One of two upright sides of a toy car's frame, this piece carries the motor and the shafts. Positions: y from mid-car toward the rear, z above the floor, in mm.

- Two turning axles, 2 thick: y -66 and 64, z 20.5.
- A fixed countershaft, 2 thick: y 65.8, z 34.13.
- Motor axis: y 50.6, z 34.13. Its boss is 6 across and 1.2 high; two M2 threads lie 8.5 either side along y.
- Gears link motor, countershaft and rear axle. They jam if the centres fall to 14.99 at the motor or 13.49 at the rear axle.
- Deck: underside at z 51.5, 2 thick, slots 35.2 x 2.2 at y ±59.5.
- Cross plates: tenons 10 x 2 at y ±60, touching the deck.
- Loads: 12.5 N up from each axle; 20 N sideways at one.
- Keep above z 10 and within y ±95.
- Annual need: 20,000.

Gear centres decide how this rail is made. All the shaft holes and the motor seat are cut in one laser pass through 2 mm plywood, so no assembly step can shift them against each other.

The axles turn in 2.2 mm holes. The countershaft hole is 1.9 mm and grips its wire. The seat is 6.1 mm and centres the motor by its boss, while the 2.2 mm screw holes only clamp.

Two tabs, 35 mm long, pass through the deck and stand 0.3 mm proud; rounded ends lead them in. The mortises, 10.2 x 2.2 mm, lie directly under the tabs.

The lower edge drops to z 14.5 only round the axles, which leaves 4.9 mm of wood below each hole. A side push of 20 N bends the rail below the cross plate: 20 × 29 / 26.7 mm³ = 22 MPa over 40 mm of its length. Three-ply birch this thin bears about 60 MPa along its face grain but only about 10 MPa across it: cut with the grain lengthwise, the rail would crack at about half of that push. So the cutting drawing calls for face grain running upright, from axle to deck, which bears 2.7 times the push. Lengthwise the rail is then weaker, but the 12.5 N at each axle bends it edgewise, with only about 4 MPa beside the middle slot. A 62 x 9 mm slot runs along the middle.

The part in CadQuery (millimetres):

```python
"""Motor rail, drawn flat: its x is the car's y, its y the height over the floor."""

from math import cos, radians, sin
import cadquery as cq

WHEEL_D = 41
AXLE_Z = WHEEL_D / 2
PLY = 2  # three-ply birch; its face grain runs upright, along this drawing's y
DECK_TOP = AXLE_Z + 33
DECK_UNDER = DECK_TOP - PLY
TAB_L, TAB_H, TAB_R, TAB_Y = 35, 2.3, 2, 59.5  # the tabs pass right through the deck, and their round ends lead them in
SLOT_PLAY = 0.2  # filled with water-resistant PVA glue
SCREW_Y = 60
MOTOR_SCREW_HOLE = 2.2
TENON_W = 10
ROD_D = 2
FRONT_Y, REAR_Y = -66, 64
AXLE_HOLE = ROD_D + 0.2
MODULE = 0.5
PINION_SHIFT = 0.3
MOTOR_TEETH, CLUSTER_WHEEL_TEETH = 14, 46
CLUSTER_PINION_TEETH, AXLE_TEETH = 16, 38
AXLE_LIFT = (AXLE_HOLE - ROD_D) / 2  # the car's weight takes up the axle's play toward the countershaft
BOSS_PLAY = 0.1  # of the motor's boss in its seat
FIRST_CENTRES = MODULE * ((MOTOR_TEETH + CLUSTER_WHEEL_TEETH) / 2 + PINION_SHIFT) + BOSS_PLAY / 2
SECOND_CENTRES = MODULE * ((CLUSTER_PINION_TEETH + AXLE_TEETH) / 2 + PINION_SHIFT) + AXLE_LIFT
COUNTER_LEAN = 7.5  # the countershaft stands this far behind the plumb line over the rear axle
COUNTER_Y = REAR_Y + SECOND_CENTRES * sin(radians(COUNTER_LEAN))
MOTOR_Z = AXLE_Z + SECOND_CENTRES * cos(radians(COUNTER_LEAN))
MOTOR_Y = COUNTER_Y - FIRST_CENTRES
RAIL_FRONT, RAIL_REAR = -82, 85.5
RAIL_BOTTOM, RELIEF_Z, NOSE_Z = AXLE_Z - 6, AXLE_Z, AXLE_Z + 21
RELIEF_FRONT, RELIEF_REAR = -52, 41
NOSE_R, CHIN_R, TAIL_R, LOBE_R, RELIEF_R = 4.5, 6, 10, 4, 1.5
LONG_SLOT_REAR, LONG_SLOT_H, LONG_SLOT_R = 27, 9, 3
LONG_SLOT_FRONT = -35
COUNTER_HOLE = ROD_D - 0.1  # the countershaft is pressed in and stands still
MOTOR_BOSS_D = 6
MOTOR_SEAT_D = MOTOR_BOSS_D + BOSS_PLAY  # centres the motor in the near rail
MOTOR_PITCH = 17
seat_d = MOTOR_SEAT_D

outer, inner, tab_top = TAB_Y + TAB_L / 2, TAB_Y - TAB_L / 2, DECK_UNDER + TAB_H
corners = [
    (RAIL_FRONT, RAIL_BOTTOM, CHIN_R), (RELIEF_FRONT, RAIL_BOTTOM, LOBE_R), (RELIEF_FRONT, RELIEF_Z, RELIEF_R),
    (RELIEF_REAR, RELIEF_Z, RELIEF_R), (RELIEF_REAR, RAIL_BOTTOM, LOBE_R), (RAIL_REAR, RAIL_BOTTOM, TAIL_R),
    (RAIL_REAR, DECK_UNDER, NOSE_R),
    (outer, DECK_UNDER, 0), (outer, tab_top, TAB_R), (inner, tab_top, TAB_R), (inner, DECK_UNDER, 0),
    (-inner, DECK_UNDER, 0), (-inner, tab_top, TAB_R), (-outer, tab_top, TAB_R), (-outer, NOSE_Z, 0),
    (RAIL_FRONT, NOSE_Z, NOSE_R),
]
rail = cq.Workplane("XY").polyline([corner[:2] for corner in corners]).close().extrude(PLY)
for y, z, radius in corners:
    if radius:
        rail = rail.edges("|Z").edges(cq.selectors.NearestToPointSelector((y, z, PLY / 2))).fillet(radius)

long_slot = (
    cq.Workplane("XY")
    .center((LONG_SLOT_FRONT + LONG_SLOT_REAR) / 2, MOTOR_Z)
    .rect(LONG_SLOT_REAR - LONG_SLOT_FRONT, LONG_SLOT_H)
    .extrude(PLY)
    .edges("|Z")
    .fillet(LONG_SLOT_R)
)
mortise_h = PLY + SLOT_PLAY
mortises = (  # for the cross plates
    cq.Workplane("XY")
    .pushPoints([(-SCREW_Y, DECK_UNDER - mortise_h / 2), (SCREW_Y, DECK_UNDER - mortise_h / 2)])
    .rect(TENON_W + SLOT_PLAY, mortise_h)
    .extrude(PLY)
)
axle_holes = (
    cq.Workplane("XY")
    .pushPoints([(FRONT_Y, AXLE_Z), (REAR_Y, AXLE_Z)])
    .circle(AXLE_HOLE / 2)
    .extrude(PLY)
)
counter_hole = cq.Workplane("XY").center(COUNTER_Y, MOTOR_Z).circle(COUNTER_HOLE / 2).extrude(PLY)
motor_holes = (  # seat of an RF-300 motor
    cq.Workplane("XY")
    .center(MOTOR_Y, MOTOR_Z)
    .circle(seat_d / 2)
    .pushPoints([(-MOTOR_PITCH / 2, 0), (MOTOR_PITCH / 2, 0)])
    .circle(MOTOR_SCREW_HOLE / 2)
    .extrude(PLY)
)

result = rail.cut(long_slot).cut(mortises).cut(axle_holes).cut(counter_hole).cut(motor_holes)
```
